- Gives a lifting eye DIN 580 M16 a safe thread in the thin top of a welding positioner's arm.
- The eye: thread 27 mm long, collar 35 mm across, which must bear fully on a flat face.
- The arm's top: 8 mm steel plate with a 40.4 mm hole; its outer face is z = 0. Nothing may stand above it once the eye is out.
- Below the plate the arm is hollow and free for 100 mm.
- Load: the whole machine, 371 kg or 3.6 kN, straight up.
- It stays in the arm for good, painted over outside; the thread is kept clean.
- 120 a year.

If only a weld held the boss, the whole machine would hang from it. So the boss has a shoulder that bears against the plate from below: 40 mm across where it passes the plate, 50 mm beneath. The weld just keeps it in place. The lift presses on a ring of π/4 × (50² − 40.4²) = 680 mm², which is 5 MPa.

It is turned from S355 bar, which can be welded, and parted off. The upper face ends flush with the plate and is 39 mm wide inside its chamfer, so the eye's 35 mm collar lies on it all round. The chamfer at that edge is only 0.5 mm and takes no weld, as a bead there would stand above the plate. The weld is a 4 mm fillet beneath the plate, all round the 50 mm shoulder, and is laid before the plate closes the arm.

The M16 thread is 30 mm deep for the eye's 27, so the collar seats before the thread runs out. The tap drill goes to 33 mm. At 42 mm long, the boss keeps a closed floor of about 9 mm, and no dirt or water enters the arm.

The model, in FreeCAD:

```python
"""Eye boss."""

import FreeCAD as App
import Part
from FreeCAD import Vector

PITCH = {3: 0.5, 5: 0.8, 6: 1, 8: 1.25, 10: 1.5, 12: 1.75, 16: 2, 20: 2.5}
TAP_DRILL = {3: 2.5, 5: 4.2, 6: 5, 8: 6.8, 10: 8.5, 12: 10.2, 16: 14, 20: 17.5}
LEAD_IN = 1
BACK_T = 8
EYE = 16
EYE_SEAT_D = 40
EYE_BOSS_D = 50
EYE_BOSS_L = 42
EYE_THREAD = 30


def holes(shape, points, d, top, depth):
    for x, y in points:
        shape = shape.cut(Part.makeCylinder(d / 2, depth, Vector(x, y, top - depth)))
    return shape


def drilled_depth(size, thread):
    return thread + 1.6 * PITCH[size]


def tapped(shape, points, size, top, thread):
    """Blind threads, with the drilled hole that runs on under the tap."""
    shape = holes(shape, points, size, top, thread)
    return holes(shape, points, TAP_DRILL[size], top, drilled_depth(size, thread))


def turned(profile):
    points = [Vector(x, 0, z) for x, z in profile]
    section = Part.Face(Part.makePolygon(points + points[:1]))
    return section.revolve(Vector(0, 0, 0), Vector(0, 0, 1), 360)


def eye_boss_profile():
    """z = 0 lies flush with the outer face of the arm's top plate, and the shoulder bears under that plate."""
    seat, r, c = EYE_SEAT_D / 2, EYE_BOSS_D / 2, LEAD_IN / 2
    return [(0, 0), (seat - c, 0), (seat, -c), (seat, -BACK_T), (r, -BACK_T), (r, -EYE_BOSS_L), (0, -EYE_BOSS_L)]


boss = turned(eye_boss_profile())
boss = tapped(boss, [(0, 0)], EYE, 0, EYE_THREAD)

result = boss.removeSplitter()
Part.show(result)
```
